In a drone's parcel gripper, a servo's horn pushes a link through a pin 15 mm from the servo's axis. To keep the link's force off the servo, the pin needs a second support on the link's other side: this piece, which turns with the horn through 143°. Along the axis, measured from the link's mid-plane, the brass bush that serves as pin ends at 1.8 mm. It has a 3.1 mm bore, and an M3 × 10 screw runs through it into the horn. A fixed steel axle of 3.95 mm, in line with the servo, reaches in as far as the bush's end. The frame's wall begins at 6.3 mm, and a clip on the axle takes up the space from 5.3 mm. The piece carries up to 150 N. Twenty a year are wanted.

This is a short flat arm with two holes, so it is laser-cut from 3 mm aluminium sheet, and the holes that matter are finished afterwards in one jig.

The 3 mm fill the space from 1.8 to 4.8 mm. That leaves 0.5 mm to the axle's clip and 1.5 mm to the frame's wall. The head of the M3 screw sweeps along this wall and a raised head would rub on it, so the hole is countersunk and the head lies flush.

The axle's eye is reamed to 4.0 mm, for a greased running fit with 0.05 mm of play. Round ends of 4.5 mm radius leave (9 - 4) × 3 = 15 mm² beside the eye and 14 mm² beside the countersunk hole, so 150 N gives about 11 MPa at most. Pressure on the axle is 150 / (4 × 3) = 12.5 MPa, which is modest for slow, rare turns.

The model, in build123d:

```python
"""Crank web. The axle's eye is at the origin; z = 0 is the face on the bush, 1.8 mm from the link's mid-plane, and z points to the frame's wall."""

from build123d import *

SINK_D = 6.9  # takes an ISO 10642 M3 head
CRANK = 15
LINK_T = 3
PIN_HOLE = 4
BUSH_BORE = 3.1
WEB_T = LINK_T
WEB_R = 4.5

with BuildPart() as web:
    with BuildSketch():
        with Locations((CRANK / 2, 0)):
            SlotCenterToCenter(CRANK, 2 * WEB_R)
        Circle(PIN_HOLE / 2, mode=Mode.SUBTRACT)
    extrude(amount=WEB_T)
    with Locations((CRANK, 0, WEB_T)):
        CounterSinkHole(BUSH_BORE / 2, SINK_D / 2, WEB_T, 90)

result = web.part
```
